We need the piece that joins a lift motor to the end of a drone's arm, 80,000 times a year.

Take the centre of the motor's flat foot as datum, x outboard, z up. The motor has four M6 threads at x ±22, y ±35, open downward. A 22 mm washer and a screw head turn with its shaft and reach 6.4 mm below the foot. The arm is a 50 mm aluminium tube; its axis passes through z -46, rises 3° outboard relative to the foot, and the tube ends at x 40. Two plastic side covers are screwed on with M3 at x ±32: at y ±42.5, z -4, and at y ±30, z -78. On half of the arms a spray head hangs from a flat face at z -82, by M4 screws at x 0, y ±24.

The motor pulls up with 500 N and reacts with up to 40 N m about its axis. It works outdoors, in rain and fertiliser.

Everything except the tube's 3° tilt fits one constant section, so the mount is an 80 mm slice of 6061-T6 extrusion. The tilt comes from boring the tube's hole at 3°, which keeps the profile and the motor's face square.

The bore is 50.4 mm, leaving 0.2 mm a side for adhesive. Over 80 mm the bond has about 12,500 mm², ample for 500 N, and a 6 mm cross pin backs it up. The metal beside the bore is 4.8 mm thick, and about 3.2 mm where the tilt brings the bore nearest to the surface.

The top flange is 85 mm wide and 8 mm thick, and takes the M6 screws from below. The body under it is at most 60 mm wide, so a hex key at y 35 passes straight up beside it. A 25 mm hole opens into a hollow under the flange, where the shaft's washer and screw can turn. The lower flange is 8 mm deep and gives the M4 screws their threads. Anodising protects the finished piece.

The model, in FreeCAD:

```python
"""Motor mount."""

import FreeCAD as App
import Part
from FreeCAD import Vector

TUBE_D = 50
TUBE_BOND = 0.4
CANT, MOUNT_H, MOUNT_L = 3, 46, 80
MOUNT_TOP_Y, MOUNT_KEEL_Y, MOUNT_KEEL = 42.5, 30, -82
MOTOR_BOLTS = [(x, y) for x in (-22, 22) for y in (-35, 35)]
COVER_SCREWS = [(x, y, z) for x in (-32, 32) for y, z in ((MOUNT_TOP_Y, -4), (MOUNT_KEEL_Y, -78))]
HANGER_SCREWS = [(0, -24), (0, 24)]
PITCH = {3: 0.5, 4: 0.7, 5: 0.8, 6: 1, 8: 1.25, 10: 1.5}
TAP_DRILL = {3: 2.5, 4: 3.3, 5: 4.2, 6: 5, 8: 6.8, 10: 8.5}
X, Y, Z = Vector(1, 0, 0), Vector(0, 1, 0), Vector(0, 0, 1)


def rect(x0, x1, y0, y1):
    return [(x0, y0), (x1, y0), (x1, y1), (x0, y1)]


def both_sides(half):
    return [*half, *((-y, z) for y, z in reversed(half))]


def prism(points, start, end):
    """A (y, z) profile extruded along x."""
    corners = [Vector(start, y, z) for y, z in points]
    return Part.Face(Part.makePolygon(corners + corners[:1])).extrude(X * (end - start))


def drill(at, out, d, depth, kind="plain"):  # kind: plain, tap or ream
    """The bores of a hole that starts at a face, whose normal is out."""
    into = out * -1
    bores = [Part.makeCylinder(d / 2, depth, at, into)]
    if kind == "tap":
        bores.append(Part.makeCylinder(TAP_DRILL[d] / 2, depth + 2 * PITCH[d], at, into))
    return bores


ARM_IN_MOTOR = App.Placement(Vector(0, 0, -MOUNT_H), App.Rotation(Y, -CANT))
MOUNT_PROFILE = both_sides([(MOUNT_TOP_Y, 0), (MOUNT_TOP_Y, -8), (21, -8), (19, -10), (19, -22), (26, -31), (MOUNT_KEEL_Y, -40), (MOUNT_KEEL_Y, -52), (26, -61), (19, -70), (19, -72), (21, -74),
                            (MOUNT_KEEL_Y, -74), (MOUNT_KEEL_Y, MOUNT_KEEL)])
MOUNT_VOID = rect(-14, 14, -15, -6)
MOUNT_HOLES = [*((Vector(x, y, 0), Z, 6.6, 9) for x, y in MOTOR_BOLTS), (Vector(0, 0, 0), Z, 25, 7),
               *((Vector(x, way * y, z), Y * way, 3, 7, "tap") for way in (1, -1) for x, y, z in COVER_SCREWS),
               *((Vector(x, y, MOUNT_KEEL), Z * -1, 4, 9.5, "tap") for x, y in HANGER_SCREWS),
               (Vector(0, MOUNT_KEEL_Y, -MOUNT_H), Y, 6, 62, "ream")]

mount = prism(MOUNT_PROFILE, -MOUNT_L / 2, MOUNT_L / 2)
mount = mount.cut(prism(MOUNT_VOID, -MOUNT_L / 2, MOUNT_L / 2))
mount = mount.cut(Part.makeCylinder((TUBE_D + TUBE_BOND) / 2, 120, ARM_IN_MOTOR.multVec(Vector(-60, 0, 0)), ARM_IN_MOTOR.Rotation.multVec(X)))
for hole in MOUNT_HOLES:
    for bore in drill(*hole):
        mount = mount.cut(bore)

result = mount.removeSplitter()
Part.show(result)
```
